The dust bin of a robot vacuum has a snap-on cover, and between them we need a seal. It must also stop dirt from passing over the top of the filter.

Measure from the front of the bin's rim, on its centreline. The rim is 82 mm long and 116 wide outside, 1.8 mm thick, with R22 corners in front and R10 behind. The cover's flat underside sits 1.35 mm above it, inside a skirt with 0.3 mm of play.

The filter stands across the bin, its top level with the rim, from 54.4 to 66.6 mm. The walls that guide it begin at 52.4 mm, reach 39.1 mm to each side and run to the rear. Behind the filter is clean air.

Two finger wells hang from the cover. With their rounded roots they end at 52.4 mm.

Suction is 800 Pa at most. The cover comes off at every emptying. Make 100,000 a year.

Two leaks need closing, round the rim and over the filter, and one piece of foam can do both. It is 2 mm thick, so the 1.35 mm gap squeezes it by a third.

The outer ring follows the rim, 0.1 mm larger, which still fits inside the skirt, and about 4 mm wide. That covers the 1.8 mm wall with room to spare for a cover that sits slightly off.

A panel joined to the ring lies over the filter and its guide walls, 81 mm wide. Its front edge is at 52.4 mm, where the guide walls begin and the finger wells' roots end. A window of 9.6 × 68 mm is left open over the clean chamber, where there is nothing to seal.

All of it is one flat outline with two openings, cut on a steel-rule die.

The model, in CadQuery:

```python
"""Cover gasket. The origin lies 44 mm behind the front of the bin's rim, on its centreline; x runs to the rear, and z up from the gasket's underside."""

import cadquery as cq

WALL = 2
BIN_FRONT = -44
BIN_BACK = 38
BIN_Y = 58
BIN_CORNERS = (22, 10)
FILTER_X = 10.4
FILTER_T = 9.5
FILTER_Y = 37
GASKET_W = 4
FILTER_GASKET_T = 4


def rectangle(x0, x1, y0, y1):
    return (
        cq.Workplane("XY")
        .center((x0 + x1) / 2, (y0 + y1) / 2)
        .rect(x1 - x0, y1 - y0)
        .extrude(WALL)
    )


def bin_outline(grow=0):
    front, back, half, (nose, tail) = BIN_FRONT - grow, BIN_BACK + grow, BIN_Y + grow, BIN_CORNERS
    return (
        rectangle(front, back, -half, half)
        .edges("|Z and <X").fillet(nose + grow)
        .edges("|Z and >X").fillet(tail + grow)
    )


# over the filter and its walls
filter_pad = rectangle(FILTER_X - 2, BIN_BACK - 1, -FILTER_Y - 3.5, FILTER_Y + 3.5).edges("|Z").fillet(1)
filter_window = (
    rectangle(FILTER_X + FILTER_T + FILTER_GASKET_T + 0.5, BIN_BACK - GASKET_W, 3 - FILTER_Y, FILTER_Y - 3)
    .edges("|Z").fillet(1)
)

gasket = (
    bin_outline(0.1)
    .cut(bin_outline(-GASKET_W))
    .union(filter_pad)
    .cut(filter_window)
)

result = gasket
```
